- Gives the latch pin of a drone's removable wing a thread in the wooden root rib.
- Datum: the rib's outer face, depth counted inward. The rib is 6 mm thick with a 10.2 mm hole.
- The pin is of stainless steel 303 and is screwed in from outside. Its M5 stud is 12 mm long, with no thread on the first 3 mm under its shoulder.
- A shim 10 mm across and 0.5 mm thick lies in the hole between shoulder and bush, level with the outer face. It sets how deep the pin stands.
- The lift rotors lean outward and pull the wing off with 23 N, all through this pin.
- The pin may be taken out and re-shimmed over the years, in damp air.
- Two per aircraft, so 120 a year.

The pull is outward, so the bush goes in from the inside with a flange behind the rib. Glue then only stops it from turning. The 16 mm flange bears on about 119 mm² of wood, and 23 N on that is 0.2 MPa.

The 10 mm body is 5.5 mm long, which is the rib's 6 mm less the shim. The shim therefore lies flush, and the pin's shoulder clamps metal on metal.

A body of that length would hold only 2.3 mm of thread. I make the flange 5.5 mm thick as well, so the bush is 11 mm long and has 7.8 mm of M5. The first 3.2 mm are opened to 5.5 mm, because the stud has no thread there and would bind. An opening of 2.5 mm would be only just enough with the 0.5 mm shim: with one of 0.3 mm the stud's plain neck reaches 2.7 mm deep, and would jam in the thread 0.2 mm before the shoulder seats. At 3.2 mm the opening clears the neck with any shim.

It is turned, drilled and tapped from brass C360 bar in one chucking, so thread and seat are square to each other. The strength of 7075-T6 would suit a thread that is used again, but bare 7075 corrodes against the stainless pin in damp air, and the thread can seize. Brass is ample for 23 N, and adds about 7.5 g to each bush.

The part in CadQuery (millimetres):

```python
"""Latch bush, of brass C360. Bonded into the root rib, with its flange inside.
z = 0 is its outer end, 0.5 below the rib's outer face, and z runs inward."""

import cadquery as cq

ROOT_RIB = 6
LATCH_BUSH_D, LATCH_SHIM = 10, 0.5  # the pin screws in from outside, on a shim that sets how deep it stands


def turned(*profile):
    """A round body from its half section (diameter, z)."""
    return (
        cq.Workplane("XZ")
        .polyline([(d / 2, z) for d, z in profile])
        .close()
        .revolve(360, (0, 0), (0, 1))
    )


LATCH_BUSH = [(LATCH_BUSH_D - 1, 0), (LATCH_BUSH_D, 0.5), (LATCH_BUSH_D, ROOT_RIB - LATCH_SHIM), (16, ROOT_RIB - LATCH_SHIM), (16, 11)]
LATCH_BUSH_RELIEF = (5.5, 3.2)  # clears the 3 mm plain neck of the pin's stud with any shim

wide, deep = LATCH_BUSH_RELIEF

result = turned(*LATCH_BUSH, (5, LATCH_BUSH[-1][1]), (5, deep + 0.1), (wide, deep), (wide, 0))
```
